- The front half of a waitress robot's upper body: bodice, chest and neck, with a sunken field for a name.
- Datum: floor under the shoulders; the robot faces -y. The rear half meets it at y = 0.
- Waist: continues the skirt at z 826, which is 252 wide and reaches y -114 there.
- Neck: 114 across at z 1,254, under the head. A plug is bonded into it from z 1,246 up and screwed to the steel frame; it holds the upper body.
- Arms: a 25 mm square steel bar enters each side at y 0, z 1,168.
- Inside: a steel frame with a top plate 142 wide that reaches y -52, and a shoulder bar 220 long.
- Load: its own weight and guests' hands; the steel frame carries the trays.
- Wiped daily; painted together with the rear half.
- 200 a year.

This is a large, curved skin with almost no load, wanted 200 times a year. That suits vacuum forming in ABS, whose mould costs far less than one for injection. The wall is 3.3 mm.

The sheet must leave the mould straight forward. The section is therefore widest at the seam and its flanks lean in by 3°. The name field, 11 mm deep, faces the same way and has eased edges, so it releases too.

The body is formed past the waist and neck and trimmed there, which gives clean edges. At the waist it stands 0.5 mm above the skirt's end, since it hangs on the plug in its neck. The chest is 300 mm wide and reaches y -177, well clear of the frame. Each armhole is 50 mm across and centred on the seam, so this half has half of each; the bar's 35 mm diagonal passes with room to spare.

The model, in FreeCAD:

```python
"""Torso front."""

import math
import FreeCAD as App
import Part
from FreeCAD import Vector

WALL = 3.3
DRAFT = 3
RUN_OUT = 34
SEAM = 0.085  # half of the cemented joint between two formed halves; it is filled and sanded before the shell is painted
WAIST_Z = 826
NECK_Z = 1254
NECK_R, WAIST_GAP = 57, 0.5
TORSO_ROWS = [(WAIST_Z, 126, -114, 94, 2.5, 2.5), (842, 133, -121, 99, 2.6, 2.6), (876, 135, -123, 100, 2.7, 2.7), (900, 128, -116, 94, 2.8, 2.8), (940, 131, -118, 94, 3, 3),
              (995, 140, -138, 98, 3.2, 3.5), (1040, 148, -166, 102, 3.4, 4), (1085, 150, -177, 104, 3.5, 4.2), (1135, 146, -156, 104, 3.6, 4.2), (1180, 145, -116, 102, 3.7, 4.2),
              (1212, 143, -82, 93, 3.6, 3.8), (1229, 131, -65, 72, 3.3, 3.2), (1235, 102, -61, 64, 2.6, 2.5), (1238, 72, -59, 60, 2.1, 2.1), (1244, 59, -58, 58, 2, 2), (NECK_Z, NECK_R, -NECK_R, NECK_R, 2, 2)]
CHEST_HALF, CHEST_Z, CHEST_DEEP = 76, 1138, 11  # the sunken name field under the neck
BACK_Y = 86  # flat between the shoulder blades
ARM_HOLE = 50
SHOULDER_Z = 1168


def running(gaps):
    """Running totals of the gaps, from 0."""
    run = [0]
    for gap in gaps:
        run.append(run[-1] + gap)
    return run


def find_gap(run, s):
    """Index of the gap in which the running length s falls."""
    return min(sum(r <= s for r in run), len(run) - 1) - 1


def stations(rows, step):
    """Rows at even steps, on curves that pass through the given ones and never overshoot them."""
    gaps = [math.hypot(b[0] - a[0], max(abs(v - u) for u, v in zip(a[1:], b[1:]))) for a, b in zip(rows, rows[1:])]
    rates = [[(v - u) / h for u, v in zip(a, b)] for a, b, h in zip(rows, rows[1:], gaps)]
    slopes = [rates[0], *([2 * p * q / (p + q) if p * q > 0 else 0 for p, q in zip(a, b)] for a, b in zip(rates, rates[1:])), rates[-1]]
    run, count, out = running(gaps), round(sum(gaps) / step), []
    for i in range(count + 1):
        s = run[-1] * i / count
        k = find_gap(run, s)
        t, h = (s - run[k]) / gaps[k], gaps[k]
        out.append([(1 + 2 * t) * (1 - t) ** 2 * a + t * (1 - t) ** 2 * h * p + t * t * (3 - 2 * t) * b + t * t * (t - 1) * h * q for a, b, p, q in zip(rows[k], rows[k + 1], slopes[k], slopes[k + 1])])
    return out


def arch(row, side, count):
    """Evenly spaced points of half a section, from +x over its crown to -x; the flanks lean in by the draft."""
    half, depth, fullness = row[1], row[2 if side < 0 else 3], row[4 if side < 0 else 5]
    lean = math.tan(math.radians(DRAFT)) * abs(depth)
    turns = [k * math.pi / 400 for k in range(401)]
    rise = [math.sin(t) ** (2 / fullness) if 0 < k < 400 else 0 for k, t in enumerate(turns)]
    fine = [((half - lean * r) * math.copysign(abs(math.cos(t)) ** (2 / fullness), math.cos(t)), depth * r) for t, r in zip(turns, rise)]
    run = running(math.dist(a, b) for a, b in zip(fine, fine[1:]))
    points = []
    for k in range(count + 1):
        s = run[-1] * k / count
        i = find_gap(run, s)
        t = (s - run[i]) / (run[i + 1] - run[i])
        (ax, ay), (bx, by) = fine[i], fine[i + 1]
        points.append(Vector(ax + (bx - ax) * t, ay + (by - ay) * t, row[0]))
    return points


def skin(rows, side, step, count, inset, dent):
    """Rings of points over one side (-1 or 1, along y) of a shell, an inset under its surface. dent reshapes the surface."""
    grid = [[dent(p) for p in arch(row, side, count)] for row in stations(rows, step)]
    rings, last = [], len(grid) - 1
    for i, ring in enumerate(grid):
        rings.append([])
        for k, p in enumerate(ring):
            across = ring[min(k + 1, count)] - ring[max(k - 1, 0)]
            along = grid[min(i + 1, last)][k] - grid[max(i - 1, 0)][k]
            normal = across.cross(along) * side
            normal.normalize()
            q = p - normal * inset
            if i in (0, last):
                q = q + along * ((p.z - q.z) / along.z)
            rings[-1].append(Vector(q.x, q.y if 0 < k < count else side * SEAM, q.z))
    return rings


def ease(a, b, v):
    t = min(max((v - a) / (b - a), 0), 1)
    return t * t * (3 - 2 * t)


def curve(ring):
    spline = Part.BSplineCurve()
    spline.interpolate(Points=ring, Parameters=[float(k) for k in range(len(ring))])
    return spline.toShape()


def walled(outside, inside):
    """The wall between two skins."""
    wires = [Part.Wire([curve(a), Part.makeLine(a[-1], b[-1]), curve(b[::-1]), Part.makeLine(b[0], a[0])]) for a, b in zip(outside, inside)]
    return Part.makeLoft(wires, True, False, False, 8)  # solid, not ruled, not closed, degree up to 8


def run_on(rings):
    """A skin as it is formed: it runs straight on past its open ends."""
    def onward(end, near):
        return [[p + (p - q) * (RUN_OUT * k / 3 / abs(p.z - q.z)) for p, q in zip(end, near)] for k in (1, 2, 3)]

    return onward(rings[0], rings[1])[::-1] + rings + onward(rings[-1], rings[-2])


def torso_dent(p):
    if p.y > 0:
        return Vector(p.x, p.y - max(p.y - BACK_Y, 0) * ease(900, 950, p.z), p.z)
    return p + Vector(0, CHEST_DEEP * ease(CHEST_HALF + 8, CHEST_HALF - 8, abs(p.x)) * ease(CHEST_Z - 10, CHEST_Z + 14, p.z) * ease(1228, 1190, p.z), 0)


def torso_skin(side, inset=0):
    return skin(TORSO_ROWS, side, 9, 44, inset, torso_dent)


ARMHOLES = [Part.makeCylinder(ARM_HOLE / 2, 25, Vector(side * 155, 0, SHOULDER_Z), Vector(-side, 0, 0)) for side in (-1, 1)]


def open_shell(skin_of, side, low, high):
    """Half of a shell that is trimmed at two heights."""
    shell = walled(run_on(skin_of(side)), run_on(skin_of(side, WALL)))
    return shell.common(Part.makeBox(500, 500, high - low, Vector(-250, -250, low)))


torso = open_shell(torso_skin, -1, WAIST_Z + WAIST_GAP, NECK_Z - 2 * SEAM)
torso = torso.cut(ARMHOLES)

result = torso
Part.show(result)
```
